- What it is: the upper half of the grip on a frying basket's handle.
- Datum: centre of the grip's mouth, in the plane where the halves meet; distances run back from the mouth.
- Wire: 3.5 mm, two straight legs at 7 mm each side of the centreline, half sunk in each half. They join in a bend whose outside ends 85.8 mm back.
- Lower half: meets this one face to face. Its two 2.9 mm screws come up on the centreline, 26 and 77 mm back, and reach 7 mm past the joint.
- Load: a full basket, 15 N, hangs 200 mm in front of the mouth.
- The hand must not slide forward onto the hot wire.
- Steam, fat and dishwasher.
- 200,000 a year.

A hollow half shell, injection moulded in PA6-GF30, keeps the hand off the hot wire and is stiff enough to clamp it. Walls are 2 mm.

The grip is 112 mm long, enough for a hand, and 28 mm wide; this half is 9.5 mm high. At the mouth it swells to 38 mm wide and 13 mm high, which stops the hand.

The basket levers the wire's rear end up into this half. Between the front wall and the rib 64 mm back the couple is 15 × 200 / 63 = 48 N. On two 3.5 mm seats in a rib 1.2 mm thick at the joint that is 6 MPa. Two more seated ribs stand 16 and 42 mm back. A plain rib behind the wire's bend, 0.4 mm clear of it, keeps the wire from being pushed in.

Both screw bosses are 6.5 mm across and fit between the wire's legs. Their pilots are blind, 8 mm deep, so the top stays closed.

The part in FreeCAD (millimetres):

```python
"""Upper grip."""

import math

import FreeCAD as App
import Part
from FreeCAD import Vector

LOW_DRAFT = 0.6
PILOT, BOSS = 2.3, 6.5  # seats of ST2.9 screws
SIDES = (-1, 1)
WIRE = 3.5
WIRE_R = 7
NECK_X = 7
HAIRPIN = 84
GRIP_L, GRIP_W, GRIP_H, GUARD_W, GUARD_H, GRIP_SCREWS = 112, 28, 19, 38, 26, [(0, -26), (0, -HAIRPIN + WIRE_R)]


def pegs(d, z0, z1, points):
    """Round bosses or holes, d across at z0."""
    h = abs(z1 - z0)
    r = d / 2 - h * math.tan(math.radians(LOW_DRAFT))
    direction = Vector(0, 0, 1 if z1 > z0 else -1)
    return [Part.makeCone(d / 2, r, h, Vector(x, y, z0), direction) for x, y in points]


def bar(y, width, z0, z1, draft):
    """Bar across the grip, width along y at z0, narrower at z1."""
    a = width / 2
    b = a - abs(z1 - z0) * math.tan(math.radians(draft))
    corners = [(y - a, z0), (y + a, z0), (y + b, z1), (y - b, z1), (y - a, z0)]
    outline = Part.makePolygon([Vector(-GUARD_W, *c) for c in corners])
    return Part.Face(outline).extrude(Vector(2 * GUARD_W, 0, 0))


def grip_body(inset):
    """Half of the grip, above its seam."""
    rows = [(1, GUARD_W - 3, GUARD_H - 3), (-3, GUARD_W, GUARD_H), (-6, GUARD_W, GUARD_H), (-12, GRIP_W + 2, GRIP_H + 1.5), (-20, GRIP_W, GRIP_H),
            (-GRIP_L - 1, GRIP_W, GRIP_H)]
    lean = math.atan(1 / 12)  # of the side walls
    angles = (lean, (lean + math.pi / 2) / 2, math.pi / 2)
    sections = []
    for y, w, h in rows:
        x, z, r = w / 2 - inset, h / 2 - inset, h * 0.36 - inset
        # centre of the rounded corner
        cx = x - z / 12 - r * math.tan((math.pi / 2 - lean) / 2)
        cz = z - r
        right = [Vector(cx + r * math.cos(t), y, cz + r * math.sin(t)) for t in angles]
        left = [Vector(-p.x, p.y, p.z) for p in reversed(right)]
        start, end = Vector(-x, y, 0), Vector(x, y, 0)
        curves = [
            Part.LineSegment(start, end),
            Part.LineSegment(end, right[0]),
            Part.Arc(*right),
            Part.LineSegment(right[2], left[0]),
            Part.Arc(*left),
            Part.LineSegment(left[2], start),
        ]
        sections.append(Part.Wire([c.toShape() for c in curves]))
    ends = bar(-GRIP_L / 2, GRIP_L - 2 * inset, 0, GUARD_H, 2)
    return Part.makeLoft(sections, True, True).common(ends)


wire_seats = [
    Part.makeCylinder(WIRE / 2, HAIRPIN - WIRE_R, Vector(s * NECK_X, 0, 0), Vector(0, -1, 0))
    for s in SIDES
]

# ribs that clamp the wire, and screw bosses
ribs = [bar(y, 1.6, GRIP_H, 0, LOW_DRAFT) for y in (-16, -42, -64, -HAIRPIN - WIRE / 2 - 1)]
bosses = pegs(BOSS, GRIP_H / 2, 0, GRIP_SCREWS)
inside = ribs[0].multiFuse(ribs[1:] + bosses).common(grip_body(1))

result = (
    grip_body(0)
    .cut(grip_body(2))
    .fuse(inside)
    .cut(wire_seats)
    .cut(pegs(PILOT, 0, GRIP_H / 2 - 1.5, GRIP_SCREWS))
    .removeSplitter()
)
Part.show(result)
```
